Please design the rear closure of a 750 W wheel-hub motor. It carries the rotor's rear bearing and the holding brake.

Distances run from the end plane of the motor housing, which is 116 outside with a bore of 95.91 and four M5 threads on a 106 circle, at 45 degrees. The bearing is a 6003 (17 x 35 x 10), lying from 4 outside to 6 inside that plane. A wave spring behind it, 1 thick when pressed, pushes with 60 N. The bearing must keep its internal play.

The brake sits 8 outside the plane, on three M4 screws on a 72 circle. Its hub, 21.8 across, ends 2 mm further out. It reacts 6 N m and its coil gives off 20 W. A plastic cap of 116 screws on with four M4 on the 106 circle, between the M5 screws. Quantity: 120 a year.

What matters is that the bearing runs true to the housing. So the locating spigot and the bearing seat face the same way and are turned in one chucking. Aluminium 6061-T6 cuts fast, is strong enough for 60 N and 6 N m, and leads the brake coil's heat to the housing.

The spigot is 95.92 by 2 long, so it centres in the 95.91 bore without play. The flange is 8 thick, which puts the brake on its plane.

The seat is 35.03 and 11 deep: 10 for the bearing and 1 for the spring. The ring slides in and is bonded, because a press fit would take up its play. A 3 mm lip with a bore of 30 backs the spring and leaves 6.5 a side round the 17 mm shaft. A low boss of 48 carries the seat inward to the bearing's full width.

Four 5.5 holes pass the housing screws. The brake's and the cap's M4 threads go straight through, which is quick to tap.

CAD program (CadQuery, mm):

```python
"""End shield. z runs along the axle into the motor, and names that end in _Y are places on it:
the housing's end plane lies at z = -96, the brake's at -104."""

from math import cos, radians, sin
import cadquery as cq

CLEAR = {3: 3.4, 4: 4.5, 5: 5.5, 6: 6.6, 8: 9, 10: 11}


def swung(centre, radius, angle):
    """The point at that radius and angle from centre."""
    return (centre[0] + radius * cos(radians(angle)), centre[1] + radius * sin(radians(angle)))


def ring_of(diameter, count, first=0):
    """Points on a pitch circle."""
    return [swung((0, 0), diameter / 2, first + 360 * k / count) for k in range(count)]


MOTOR_D = 116
MOTOR_END_Y = -96
STATOR_D = 96
SHIELD_Y = -104
SHIELD_PCD = 106
BRAKE_PCD = 72

SHIELD_HOLES, BRAKE_HOLES = ring_of(SHIELD_PCD, 4, 45), ring_of(BRAKE_PCD, 3, 90)
CAP_HOLES = ring_of(SHIELD_PCD, 4)
MOTOR_SEAT, WAVE_GAP = 35.03 / 2, 1  # the outer ring slides in and is bonded, so the bearing keeps its play; it finds its place on a wave spring
REAR_BEARING_Y = SHIELD_Y + 4

spigot = STATOR_D / 2 - 0.04
part = (
    cq.Workplane("XY", origin=(0, 0, SHIELD_Y))
    .circle(MOTOR_D / 2)
    .extrude(MOTOR_END_Y - SHIELD_Y)
    .faces("<Z")
    .edges()
    .chamfer(0.5)
    .faces(">Z")
    .workplane()
    .circle(spigot)
    .extrude(2)
    .faces(">Z")
    .edges()
    .chamfer(0.5)
    .faces(">Z")
    .workplane()
    .circle(24)
    .extrude(REAR_BEARING_Y + 10 - (MOTOR_END_Y + 2))
)
part = (
    part.faces(">Z")
    .workplane()
    .hole(2 * MOTOR_SEAT, 10 + WAVE_GAP)
    .faces(">Z")
    .edges()
    .chamfer(0.5)
    .faces(">Z")
    .workplane()
    .hole(30)
)
part = part.faces(">Z").workplane().pushPoints(SHIELD_HOLES).hole(CLEAR[5])
part = part.faces(">Z").workplane().pushPoints(BRAKE_HOLES + CAP_HOLES).hole(4)

result = part
```
